This part joins a model aeroplane's tail to its boom, a 16 × 15 mm carbon tube with a notch 2.1 mm wide and 6.5 long in the underside of its end. From that end, on the boom's axis: rods of 3.9 and 2.9 mm that carry the stabiliser cross 57 and 8 mm behind, both 2 above; a latch 10 mm wide sits 25 behind on a seat 2.5 below, held by a 2.5 × 8 screw from underneath. Two lead sockets, 9.8 × 4 mm, lie across the tail 45 behind and 0.5 above, with inner ends 3 mm from the centre plane; their wires run into the boom, together with the rudder's, which come down from the fin 55 behind. Foam closes round the part, within 17 mm each side, 16 above and 12 below, from 70 behind to 59 ahead. The stabiliser loads it with 12 N, a landing with 15 N, and the fin twists it with 0.5 N m. Yearly: 1,500.

Boom, rods and latch must agree in angle, so one PLA print locates them all. Its outside is a 19.4 mm square with 4.5 mm chamfers, 96 mm long, which cannot turn in the foam.

In front, a 16.3 mm bore takes 33 mm of boom. A 2 mm lip stops the tube and leaves a 13 mm passage for the wires. A key, 2 × 6 mm, fills the notch; alone it would take the twist with about 65 N, or 5 MPa in shear.

Behind the lip the part is a trough, open above for the wires. Its 1.8 mm side rails guide the rods in 4.2 and 3.2 mm holes. Posts on the floor back up the lead sockets when the stabiliser is pushed on. A boss carries the latch, with a counterbore for the screw's head.

It is printed lying, so the rails run along the layers. The bore's roof is flat and the counterbore's is stepped, so both bridge without support.

CAD program (FreeCAD, mm):

```python
"""Tail socket. Takes the boom's end in front, on a key and a lip; behind, two rails guide the joiners, and a boss carries the latch.

x runs forward, y left and z up; the boom's end is at x = 181, and its axis at y = 0, z = 42.
"""

import FreeCAD as App
import Part
from FreeCAD import Vector

GLUE = 0.1  # bond line
PLAY = 0.2  # on the diameter of a sliding tube
PRINTED_PLAY = 0.3  # on the diameter of a printed socket
BOOM_D = 16
BOOM_Z = 42
BOOM_REAR = 181
BOOM_KEY_W, BOOM_KEY_L, BOOM_LIP_D, BOOM_LIP_T = 2, 6, 13, 2  # at each end a key in a notch clocks the boom, and a lip stops it
TAPPING_HOLE = 2.8
HEAD_ROOM = 5.4


class Spar:
    """A carbon sleeve moulded into a panel, and the joiner that slides into it."""
    def __init__(self, x, z, joiner):
        self.x = x
        self.z = z
        self.joiner = joiner  # the sleeve's bore; the joiner is ground a tenth under it


STAB_SPAR = Spar(124, 0, 4)
STAB_PIN = Spar(173, 0, 3)


class Latch:
    """A barbed arm, held by one screw, that springs down behind a root rib. The top of the rib's window stops its lift."""
    def __init__(self, x, z, barb, height):
        self.x = x
        self.z = z  # of the rib's edge that the barb catches
        self.barb = barb
        self.height = height  # over the catching edge, where the screw holds it


LATCH_W = 10
LATCH_ROOM = 0.3
FRAME_WALL = 1.5
STAB_Z = 44
STAB_LEAD_X, STAB_PLUG_Y, STAB_PLUG_Z = 136, 11, -1.5
STAB = Vector(0, 0, STAB_Z)
STAB_LATCH = Latch(156, -3.5, 1, 5)
SOCKET_REAR, SOCKET_FRONT, SOCKET_W, SOCKET_RAIL, SOCKET_CHAMFER = 118, 214, 19.4, 1.8, 4.5
TAIL_LATCH_SEAT = STAB_Z + STAB_LATCH.z - STAB_LATCH.barb
TAIL_SCREW_SEAT, BRIDGING = TAIL_LATCH_SEAT - 2, 0.5
JACK_L, SHROUD_L, SHROUD_W, SHROUD_T, LEAD_IN = 16, 8, 9.8, 4, 0.4
FORE = Vector(1, 0, 0)
LEFT = Vector(0, 1, 0)
UP = Vector(0, 0, 1)


def block(x0, x1, y0, y1, z0, z1):
    return Part.makeBox(x1 - x0, y1 - y0, z1 - z0, Vector(x0, y0, z0))


def rod(d, start, way, length):
    return Part.makeCylinder(d / 2, length, start, way)


def prism(points, way):
    return Part.Face(Part.makePolygon(points + points[:1])).extrude(way)


def mouth(d, start, way, size):
    """The lead-in of a bore that runs this way."""
    return Part.makeCone(d / 2 + size, d / 2, size, start, way)


def latch_way(latch, start, end, top):
    """Room for a latch along the span, up to this height over its catching edge."""
    half = LATCH_W / 2 + LATCH_ROOM
    return block(latch.x - half, latch.x + half, start, end, latch.z - latch.barb - LATCH_ROOM, latch.z + top + LATCH_ROOM)


def boom_key():
    """It stands on the bore's wall, and runs from the lip along x."""
    half = BOOM_KEY_W / 2
    outline = [
        (0, -half),
        (BOOM_KEY_L - LEAD_IN, -half),
        (BOOM_KEY_L, -half + LEAD_IN),
        (BOOM_KEY_L, half - LEAD_IN),
        (BOOM_KEY_L - LEAD_IN, half),
        (0, half),
    ]
    height = 0.5 + (BOOM_D + PRINTED_PLAY - BOOM_LIP_D) / 2 - PLAY
    return prism([Vector(x, y, -0.5) for x, y in outline], UP * height)


def jack_way(x, z, start, end, play):
    """Room for a lead socket, along the span."""
    return block(x - SHROUD_W / 2 - play, x + SHROUD_W / 2 + play, start, end, z - SHROUD_T / 2 - play, z + SHROUD_T / 2 + play)


def socket_section(x):
    half = SOCKET_W / 2
    flat = half - SOCKET_CHAMFER
    outline = [(-flat, -half), (flat, -half), (half, -flat), (half, flat), (flat, half), (-flat, half), (-half, flat), (-half, -flat)]
    return [Vector(x, y, BOOM_Z + z) for y, z in outline]


def tail_crossings():
    """Joiners, latch and servo leads pass from side to side."""
    ways = [rod(spar.joiner + PLAY, Vector(spar.x, -20, spar.z), LEFT, 40) for spar in (STAB_SPAR, STAB_PIN)]
    ways += [latch_way(STAB_LATCH, -20, 20, STAB_LATCH.height), jack_way(STAB_LEAD_X, STAB_PLUG_Z, -20, 20, GLUE)]
    return [way.translated(STAB) for way in ways]


bore, lip, latch = (BOOM_D + PRINTED_PLAY) / 2, BOOM_REAR - BOOM_LIP_T, STAB_LATCH
floor, jack = BOOM_Z - bore, STAB_PLUG_Y + SHROUD_L - JACK_L
socket = prism(socket_section(SOCKET_REAR), FORE * (SOCKET_FRONT - SOCKET_REAR))

half, corner = SOCKET_W / 2 - SOCKET_RAIL, SOCKET_CHAMFER - 1
trough = [
    (-half + corner, floor),
    (half - corner, floor),
    (half, floor + corner),
    (half, floor + SOCKET_W),
    (-half, floor + SOCKET_W),
    (-half, floor + corner),
]
rear = SOCKET_REAR + SOCKET_RAIL
socket = socket.cut(prism([Vector(rear, y, z) for y, z in trough], FORE * (lip - rear)))

r, top = BOOM_LIP_D / 2, BOOM_Z + SOCKET_W
arc = Part.Arc(Vector(lip, -r, BOOM_Z), Vector(lip, 0, BOOM_Z - r), Vector(lip, r, BOOM_Z)).toShape()
sides = Part.makePolygon([Vector(lip, r, BOOM_Z), Vector(lip, r, top), Vector(lip, -r, top), Vector(lip, -r, BOOM_Z)])
socket = socket.cut(Part.Face(Part.Wire([arc] + sides.Edges)).extrude(FORE * BOOM_LIP_T))

socket = socket.cut(rod(2 * bore, Vector(BOOM_REAR, 0, BOOM_Z), FORE, SOCKET_FRONT - BOOM_REAR))
# a flat roof that prints without support
roof = [(-0.7 * bore, 0.7 * bore), (0.7 * bore, 0.7 * bore), (0.38 * bore, 1.02 * bore), (-0.38 * bore, 1.02 * bore)]
socket = socket.cut(prism([Vector(BOOM_REAR, y, BOOM_Z + z) for y, z in roof], FORE * (SOCKET_FRONT - BOOM_REAR)))
# the cone's seam is turned into a corner of the roof
lead_in = mouth(2 * bore, Vector(SOCKET_FRONT, 0, BOOM_Z), -FORE, LEAD_IN).rotated(Vector(0, 0, BOOM_Z), FORE, 160)
for way in [lead_in] + tail_crossings():
    socket = socket.cut(way)

added = [boom_key().translated(Vector(BOOM_REAR, 0, floor))]
# posts that the two lead sockets stand against
for side in (-1, 1):
    x = STAB_LEAD_X + side * (SHROUD_W - SOCKET_RAIL) / 2
    added.append(block(x - SOCKET_RAIL / 2, x + SOCKET_RAIL / 2, -jack, jack, floor, STAB_Z + STAB_PLUG_Z + SHROUD_T / 2))
boss = HEAD_ROOM / 2 + FRAME_WALL
added.append(block(latch.x - LATCH_W / 2, latch.x + LATCH_W / 2, -boss, boss, floor, TAIL_LATCH_SEAT))
socket = socket.multiFuse(added).removeSplitter()

seat = Vector(latch.x, 0, TAIL_SCREW_SEAT)
head, hole = HEAD_ROOM / 2, TAPPING_HOLE / 2
socket = socket.cut(rod(HEAD_ROOM, seat, -UP, SOCKET_W))
socket = socket.cut(rod(TAPPING_HOLE, seat, UP, TAIL_LATCH_SEAT - TAIL_SCREW_SEAT))
# a slot and a square, which the printer bridges over the counterbore
socket = socket.cut(block(latch.x - head, latch.x + head, -hole, hole, TAIL_SCREW_SEAT, TAIL_SCREW_SEAT + BRIDGING))
socket = socket.cut(block(latch.x - hole, latch.x + hole, -hole, hole, TAIL_SCREW_SEAT, TAIL_SCREW_SEAT + 2 * BRIDGING))

result = socket.removeSplitter()
Part.show(result)
```
